- Joins a robot's upper arm to its shoulder joint.
- Datum: y is the pitch axis, z the arm's axis, and they cross at the origin.
- Drive: output face at y = 22, looking to +y, 68 mm across. Six M6 screws on a 44 mm circle go in from the far side; two 5 mm pins stand on 45 mm. All eight are 45 degrees apart, with the pins opposite each other, 67.5 degrees from +x toward -z. The gear, up to 114 mm across, fills everything below y = 19.5.
- Second bearing: 60 x 78 x 10, from y = 59 to 69. Its inner ring must slide.
- Arm tube: face at z = 77, 65.9 mm spigot 2 mm high, 90 mm flange. The flange is cut off flat at y = 37, and a 16 mm round notch at x = 22, y = 37 lets the cable pass. M5 threads on an 80 mm circle at 20, 160, 190, 225, 315 and 350 degrees.
- A 6 mm cable coils inside the bearing, 40 mm across, and leaves for the arm at x = 20, y = 41.
- Loads at an emergency stop: 384 N m about y, or 192 N m sideways.
- 3 a year.

The gear fills one side, so the load path is an offset one: from the drive's face up beside the gear, then back over it to the arm. I mill this in one piece from 7075-T6, as a joint in the throat would sit at the worst place.

The hub is 27.5 mm thick, from y = 20.5 to 48, with a 7.5 mm web under the drive's screws. The trunnion is milled to 59.98 mm, so that the bearing slides, and bored to 55 for the cable's coil.

The throat is about 22 x 58 mm at its thinnest. The sideways load is the harder one: 192,000 / (58 x 22² / 6) = 41 MPa, and more beside the 9 mm cable hole.

The flange is 17 mm thick and starts at z = 60, which clears the gear by 3 mm. It meets the throat in a 5.5 mm radius. Its 66 mm seat is 2.5 mm deep, just enough for the tube's spigot.

CAD program (FreeCAD, mm):

```python
"""Shoulder knuckle. Its neck runs into the tube's flange with a radius on three sides, and the pocket is no deeper than the tube's pilot needs."""

import math
import FreeCAD as App
import Part
from FreeCAD import Vector

CLEAR = {2.5: 2.9, 3: 3.4, 4: 4.5, 5: 5.5, 6: 6.6, 8: 9, 10: 11}
LEAD_IN = 0.4  # chamfer on edges that enter or guide
FIT = 0.02
PILOT = 2
END_FLOAT = 0.3  # left behind the sliding ring of each axis's second bearing, so that no stack of lengths can nip the pair

# Gear, size 32; its tie screws clamp the circular spline
SPLINE_W, CUP_L = 14, 28
PIN_D, PIN_PCD = 5, 45
GEAR_BORE, GEAR_RACE_W = 60, 13
OUT_PCD, OUT_M, SCREWS = 44, 6, 8

CAN_FLANGE = 3
SHIELD_FLANGE = 2
SHIELD_SPIGOT = 3
GEAR_START = CAN_FLANGE + SHIELD_FLANGE
HUB_SHOULDER = 3
SEAL_LAND = 8
OUTPUT_T, OUTPUT_PILOT, WEB = 7.5, 1.5, 7.5  # output ring, its depth in the next link, that link's web
CABLE_HOLE = 12
SHOULDER_FAR = 69
SHOULDER_DRIVE = 54
TUBE_FOOT = 77
TUBE_FLANGE_D = 90
TUBE_FLAT = 36
TUBE_PILOT_D = 66
TUBE_PCD = 80
TUBE_TURNS = (20, 160, 190, 225, 315, 350)

# Trunnion for a thin-section ball bearing, with its cable ring
TRUNNION_D, TRUNNION_RACE_W, TRUNNION_BORE, RING_PCD = 60, 10, 55, 89
BEARING_LIP = 2.5
LINK_SCREWS = 23
LINK_SKEW = 28
BUSH_HOLE = 9

# Knuckle
HUB_R, HALF, TOP = 38, 29, 48
SLOPE = (44, 70)
NECK_Z = 60
NECK_Y = (-TUBE_FLANGE_D / 2 - 1, TUBE_FLAT)
CABLE_Y = 41
NECK_FLANGE = [(0, 0, TUBE_FLANGE_D / 2), (30, 43, 5), (-30, 43, 5)]  # the shoulder knuckle's, seen along the arm
KNUCKLE_R = 5.5
X, Y, Z = Vector(1, 0, 0), Vector(0, 1, 0), Vector(0, 0, 1)


def polar(r, angle, z=0):
    return Vector(r * math.cos(math.radians(angle)), r * math.sin(math.radians(angle)), z)


def circle_of(pcd, count, turn, y):
    """Places round the drive's axis, with the angles running from x towards -z."""
    points = [polar(pcd / 2, turn + 360 * k / count) for k in range(count)]
    return [Vector(p.x, y, -p.y) for p in points]


def output_level():
    """Height of the output face in the gear."""
    spline = GEAR_START + SHIELD_SPIGOT + 0.5 + PILOT
    cup = spline + SPLINE_W + CUP_L
    return cup + HUB_SHOULDER + GEAR_RACE_W + OUTPUT_T


def output_screws(y):
    """Evenly spaced places, less the two that the dowels take."""
    return [place for k, place in enumerate(circle_of(OUT_PCD, SCREWS, 540 / SCREWS, y)) if k % (SCREWS // 2)]


def output_pins(y):
    return circle_of(PIN_PCD, 2, 540 / SCREWS, y)


def coil_r():
    link_y = math.sqrt(RING_PCD ** 2 - LINK_SCREWS ** 2) / 2
    return round(link_y * math.sin(math.radians(LINK_SKEW)), 1)


def around(circles):
    """The face whose outline of lines and arcs runs anticlockwise round circles (x, y, radius)."""
    circles = [(Vector(x, y, 0), r) for x, y, r in circles]
    pairs = list(zip(circles, circles[1:] + circles[:1]))
    normals = [math.degrees(math.atan2((b - a).y, (b - a).x) - math.acos((ra - rb) / (b - a).Length)) for (a, ra), (b, rb) in pairs]
    edges = []
    for ((a, ra), (b, rb)), before, after in zip(pairs, normals[-1:] + normals, normals):
        sweep = (after - before) % 360
        edges.append(Part.Arc(*[a + polar(ra, before + sweep * t) for t in (0, 0.5, 1)]).toShape())
        edges.append(Part.LineSegment(a + polar(ra, after), b + polar(rb, after)).toShape())
    return Part.Face(Part.Wire(edges))


def edges_at(shape, points):
    """The edges whose middles are at points."""
    return [e for e in shape.Edges if any((e.CenterOfMass - p).Length < 0.01 for p in points)]


def holes(body, places, way, d, depth):
    for place in places:
        body = body.cut(Part.makeCylinder(d / 2, depth, place, way))
    return body


def seats(body, places, way, d, depth):
    """Bores with a lead-in."""
    body = holes(body, places, way, d, depth)
    for place in places:
        body = body.cut(Part.makeCone(d / 2 + LEAD_IN, d / 2 - LEAD_IN, 2 * LEAD_IN, place, way))
    return body


def output_seat(body, face):
    """A link's web on a drive's output ring: pilot, cable hole, screws and dowels."""
    web = face + OUTPUT_PILOT
    body = seats(body, [Vector(0, face, 0)], Y, GEAR_BORE + SEAL_LAND, OUTPUT_PILOT)
    body = holes(body, [Vector(0, web, 0)], Y, CABLE_HOLE, WEB)
    body = holes(body, output_screws(web), Y, CLEAR[OUT_M], WEB)
    return holes(body, output_pins(web), Y, PIN_D, WEB)


def knuckle_body(flange):
    """A hub on the drive's output ring, a hollow trunnion opposite it, and an arm up to the next link."""
    face = output_level() - OUTPUT_PILOT - SHOULDER_DRIVE
    near, far = NECK_Y
    depth = TOP - near

    hub = around([(0, 0, HUB_R), (0, SLOPE[0], HALF)])
    hub.rotate(Vector(0, 0, 0), X, 90)
    hub.translate(Vector(0, TOP, 0))
    front = hub.extrude(Vector(0, -depth, 0))
    arm = Part.makeBox(2 * HALF, depth, TUBE_FOOT, Vector(-HALF, near, 0))
    head = Part.makeBox(flange, depth, TUBE_FOOT - NECK_Z, Vector(-flange / 2, near, NECK_Z))
    front = front.fuse(arm).fuse(head).removeSplitter()
    front = front.makeFillet(KNUCKLE_R, edges_at(front, [Vector(x, (TOP + near) / 2, NECK_Z) for x in (-HALF, HALF)]))

    bottom = -HUB_R - 1
    outline = [(face, bottom), (TOP, bottom), (TOP, SLOPE[0]), (far, SLOPE[1]), (far, TUBE_FOOT), (near, TUBE_FOOT), (near, NECK_Z), (face, NECK_Z)]
    points = [Vector(-TUBE_FOOT, y, z) for y, z in outline]
    side = Part.Face(Part.makePolygon(points + points[:1])).extrude(Vector(2 * TUBE_FOOT, 0, 0))
    side = side.makeFillet(2 * KNUCKLE_R, edges_at(side, [Vector(0, far, SLOPE[1])]))
    side = side.makeFillet(KNUCKLE_R, edges_at(side, [Vector(0, face, NECK_Z)]))
    body = front.common(side)

    shoulder, root = TRUNNION_D / 2 + BEARING_LIP, SHOULDER_FAR - TRUNNION_RACE_W - END_FLOAT
    journal = (TRUNNION_D - FIT) / 2
    points = [
        Vector(0, TOP - 1, 0),
        Vector(shoulder, TOP - 1, 0),
        Vector(shoulder, root - LEAD_IN, 0),
        Vector(shoulder - LEAD_IN, root, 0),
        Vector(journal, root, 0),
        Vector(journal, SHOULDER_FAR - LEAD_IN, 0),
        Vector(journal - LEAD_IN, SHOULDER_FAR, 0),
        Vector(0, SHOULDER_FAR, 0),
    ]
    trunnion = Part.Face(Part.makePolygon(points + points[:1])).revolve(Vector(0, 0, 0), Y, 360)
    body = body.fuse(trunnion).removeSplitter()

    body = seats(body, [Vector(0, SHOULDER_FAR, 0)], -Y, TRUNNION_BORE, SHOULDER_FAR - face - OUTPUT_PILOT - WEB)
    body = output_seat(body, face)
    return holes(body, [Vector(coil_r(), CABLE_Y, TUBE_FOOT)], -Z, BUSH_HOLE, TUBE_FOOT)


def tube_screws(z):
    return [polar(TUBE_PCD / 2, turn, z) for turn in TUBE_TURNS]


knuckle = knuckle_body(TUBE_FLANGE_D + 2)

flange_t = TUBE_FOOT - NECK_Z
neck_flange = around(NECK_FLANGE)
neck_flange.translate(Vector(0, 0, NECK_Z))
neck_flange = neck_flange.extrude(Vector(0, 0, flange_t))
waste = Part.makeBox(2 * TUBE_FLANGE_D, 2 * TUBE_FLANGE_D, flange_t, Vector(-TUBE_FLANGE_D, -TUBE_FLANGE_D, NECK_Z))
knuckle = knuckle.cut(waste.cut(neck_flange))

knuckle = seats(knuckle, [Vector(0, 0, TUBE_FOOT)], -Z, TUBE_PILOT_D, PILOT + 0.5)
knuckle = holes(knuckle, tube_screws(TUBE_FOOT), -Z, CLEAR[5], flange_t)

result = knuckle.removeSplitter()
Part.show(result)
```
